Close the right side of a benchtop gas chromatograph and carry one hinge of its lid, with a surface that stands ethanol wipes; 1,500 are needed a year. Taking x from the centre plane, y from the front moulding's rear edge and z from the bench, it lies against frame flanges at x 140.5, between the floor's underside at z 16 and the lid's rim at z 369 (z 331 behind y 352), and meets the rear panel at y 495. Screws at y/z are M2.5 at 9.5/359, 12/117, 9.5/22 and 114/25, and M4 for the hinge bracket at 423/316 and 480/316, with M3 from the rear at x 132, z 45 and 300; the hinge axis, 499/328, brings 40 N and 2.5 Nm, and air but no finger must pass beside the oven deck (x 132, z 364) and low behind y 230.

The hinge load is small enough for thin sheet. The 40 N acts 47.5 mm behind the middle of the two M4 screws, which are 57 mm apart. With the 2.5 Nm added, the rear screw sees (1.9 + 2.5) / 0.057 + 20 = 97 N. In 1 mm sheet that is 97 / (4 × 1) = 24 MPa of bearing. So I use 1 mm DC01 steel, punched, folded and powder coated with the threads masked.

The top edge stays 4 mm below the lid's rim, and steps down to z 327 behind y 350 to keep 4 mm there too. An 8 mm lip stiffens this edge and narrows the gap to the oven deck from 8.5 to 1.5 mm. The 16 mm rear flange has two M3 threads in drawn collars, 2.1 mm long instead of 1 mm.

Air passes through 40 of the 42 slots near the top, as a frame flange and the hinge bracket cover the two end ones, and through 24 low down behind the oven. At 2.5 mm wide they keep fingers out.

The part in CadQuery (millimetres):

```python
"""Right panel."""

import math

import cadquery as cq

X, Y, Z = cq.Vector(1, 0, 0), cq.Vector(0, 1, 0), cq.Vector(0, 0, 1)
HALF, DEEP, BOTTOM, TOP = 141.5, 495, 16, 365
T = 1
INSIDE = HALF - T
COLLAR = {2: 0.8, 2.5: 1, 3: 1.1, 4: 1.2}  # height of tapped collars
CLEAR = {2: 2.4, 2.5: 2.9, 3: 3.4, 4: 4.5}
SLOT, SLOT_PITCH, SLOT_COUNT, SLOT_FIRST = (16, 2.5), 8, 42, 12
NOTCH_Y, NOTCH_Z = 350, 327
PANEL_FRONT_SCREWS, PANEL_FLOOR_SCREW = [(9.5, 359), (12, 117), (9.5, 22)], (114, 25)
REAR_SCREWS = [(132, z) for z in (45, 300)]
GUARD_SCREWS = [(423, 316), (480, 316)]


def flange(corner, out, up, width, leg, t=T):
    """A right-angle bend of radius t and its leg. corner: the middle of the outer edge, as if it were sharp."""
    k = math.sqrt(0.5)
    return (
        cq.Workplane(cq.Plane(origin=corner, xDir=out, normal=out.cross(up)))
        .moveTo(-2 * t, 0)
        .threePointArc((-2 * t + 2 * t * k, 2 * t - 2 * t * k), (0, 2 * t))
        .lineTo(0, leg)
        .lineTo(-t, leg)
        .lineTo(-t, 2 * t)
        .threePointArc((-2 * t + t * k, 2 * t - t * k), (-2 * t, t))
        .close()
        .extrude(width / 2, both=True)
    )


def slots(points):
    """Upright vent slots through a side wall."""
    return side().pushPoints(points).slot2D(*SLOT, 90).extrude(T)


def slot_row(z):
    return [(SLOT_FIRST + k * SLOT_PITCH, z) for k in range(SLOT_COUNT)]


def side():
    """The inner face of the side wall, drawn on in (y, z)."""
    return cq.Workplane("YZ", origin=(INSIDE, 0, 0))


def drill(d, points):
    return side().pushPoints(points).circle(d / 2).extrude(T)


lip_end = NOTCH_Y - 12
part = (
    side()
    .polyline([
        (0.3, BOTTOM), (DEEP - 2, BOTTOM), (DEEP - 2, NOTCH_Z),
        (NOTCH_Y, NOTCH_Z), (NOTCH_Y, TOP - 2), (0.3, TOP - 2),
    ])
    .close()
    .extrude(T)
)
for y, z, radius in [(DEEP - 2, NOTCH_Z, 4), (NOTCH_Y, NOTCH_Z, 10), (NOTCH_Y, TOP - 2, 5)]:
    corner = cq.selectors.NearestToPointSelector((HALF - T / 2, y, z))
    part = part.edges("|X").edges(corner).fillet(radius)

part = part.union(flange((HALF, (lip_end + 2) / 2, TOP), Z, -X, lip_end - 2, 8))
part = part.union(flange((HALF, DEEP, 177), Y, -X, 280, 16))
part = part.cut(slots(slot_row(346)))
part = part.cut(slots([(245 + i * 8.5, 33 + k * 19.2) for i in range(4) for k in range(6)]))
part = part.cut(drill(CLEAR[2.5], PANEL_FRONT_SCREWS + [PANEL_FLOOR_SCREW]))
part = part.cut(drill(CLEAR[4], GUARD_SCREWS))

# Tapped collars, drawn out of the rear flange towards the front
rear = cq.Workplane("XZ", origin=(0, DEEP, 0)).pushPoints(REAR_SCREWS)
part = part.union(rear.circle((3 + T) / 2).extrude(T + COLLAR[3]))
part = part.cut(rear.circle(3 / 2).extrude(T + COLLAR[3]))

result = part
```
